We need 4,000 a year of the bracket that bolts a 4U chiller to the front posts of a 19-inch cabinet, one on each side of the case.

- Datum for the right side: middle of the case's lower front edge; x right, y back, z up. The case's side face is x = 215 and its front face y = 0.
- Case side: M4 threads at y = 16, z = 40, 88 and 136. They are earthed and must earth the bracket too, as the chiller runs on mains.
- Cabinet side: post holes at x = 232.5, z = 37.2 and 138.8, for M6 screws with some sideways float.
- The opening between the posts ends at x = 225; screw heads on the case's side must pass it. The cabinet's trim starts at x = 245. The 4U space is 177.8 high.
- Rails carry the weight. The worst load is a 150 N forward pull on each side, from someone tugging the front handles.
- Dry room air; the bracket is in plain view.

An angle does this job: a face plate toward the post and a leg along the case. I cut it by laser from 2 mm DC01 steel, make one bend, and powder coat it because it shows. The coat is masked under the heads of the three M4 screws, so that they earth the bracket.

The leg is 140 mm high and 28 mm deep, with three 4.5 mm holes. With 3.1 mm screw heads it reaches x = 220.1, so it passes the post opening by 4.9 mm.

The pull acts at the slots, 16.5 mm from the middle of the leg. Bending at the fold is 150 x 16.5 / (140 x 2² / 6) = 27 MPa, so 2 mm is ample.

The slots are 10 x 7 mm, long sideways for the float. The plate ends at x = 242, which keeps 4.5 mm of steel beyond them. It is 176 mm high.

Two 2 mm reliefs free the ends of the bend. The shape is symmetrical about mid-height, so turned over it fits the left side.

The model, in build123d:

```python
"""Rack ear."""

from build123d import *

WIDTH = 430
HEIGHT = 176
T, BEND_R = 1.2, 1.2  # the case's sheet (the ear's is EAR_T), and the inside radius of the bend
M4_CLEAR = 4.5
EAR_W, EAR_T, EAR_LEG, EAR_NOTCH = 27, 2, 28, 18
RACK_X, RACK_Z, RACK_SLOT = 465, 101.6, (10, 7)  # IEC 60297 / EIA-310, 4U
RIGHT = (1, 0, 0)
BACK = (0, 1, 0)
FRONT = (0, -1, 0)
CUT = Mode.SUBTRACT


def seat(way, x, y, z):
    """A place whose z axis points the given way."""
    return Plane((x, y, z), x_dir=BACK if way[0] else RIGHT, z_dir=way).location


def grid(place, dx, dy, nx=2, ny=2):
    return [place * Pos((i - (nx - 1) / 2) * dx, (j - (ny - 1) / 2) * dy) for i in range(nx) for j in range(ny)]


def lifted(places, z):
    return [place * Pos(0, 0, z) for place in places]


def both_sides(*spots):
    return [seat((s, 0, 0), s * WIDTH / 2, y, z) for s in (1, -1) for y, z in spots]


EAR_SCREWS = both_sides(*[(16, HEIGHT / 2 + z) for z in (-48, 0, 48)])


def block(xs, ys, zs, mode=Mode.ADD):
    with Locations((min(xs), min(ys), min(zs))):
        Box(*(max(v) - min(v) for v in (xs, ys, zs)), align=Align.MIN, mode=mode)


def rod(d, z0, z1, at=(Pos(),), mode=Mode.ADD):
    with Locations(*lifted(at, (z0 + z1) / 2)):
        Cylinder(d / 2, z1 - z0, mode=mode)


def slots(size, z0, z1, at, mode=CUT):
    with BuildSketch(*lifted(at, z0)) as sketch:
        SlotOverall(*size)
    extrude(sketch.sketch, z1 - z0, mode=mode)


def flange(start, end, back, rise, height, t=T):
    """A right-angle bend and its leg. start to end is the outside corner; the parent sheet lies toward back."""
    start, end, back, rise = (Vector(v) for v in (start, end, back, rise))
    with BuildSketch(Plane(start, x_dir=back, z_dir=back.cross(rise))) as section:
        root = 1.5 * t + BEND_R
        Polygon((0, 0), (root, 0), (root, t), (t, t), (t, height), (0, height), align=None)
        fillet(section.vertices().sort_by_distance((t, t))[0], BEND_R)
        fillet(section.vertices().sort_by_distance((0, 0))[0], BEND_R + t)
    extrude(section.sketch, (end - start).length, dir=(end - start).normalized())


def pierce(places, d):
    rod(d, -4, 4, places, CUT)


x = WIDTH / 2
with BuildPart() as ear:
    block((x + 1, x + EAR_W), (0, EAR_T), (0, HEIGHT))
    fillet(ear.edges().filter_by(Axis.Y), 1.5)
    block((x, x + 1.5 * EAR_T + BEND_R), (0, EAR_T), (EAR_NOTCH - EAR_T, HEIGHT - EAR_NOTCH + EAR_T), CUT)  # bend reliefs
    flange((x, 0, EAR_NOTCH), (x, 0, HEIGHT - EAR_NOTCH), RIGHT, BACK, EAR_LEG, EAR_T)
    slots(RACK_SLOT, -EAR_T, 0, grid(seat(FRONT, RACK_X / 2, 0, HEIGHT / 2), 0, RACK_Z, nx=1))
    pierce(EAR_SCREWS, M4_CLEAR)

result = ear.part
```
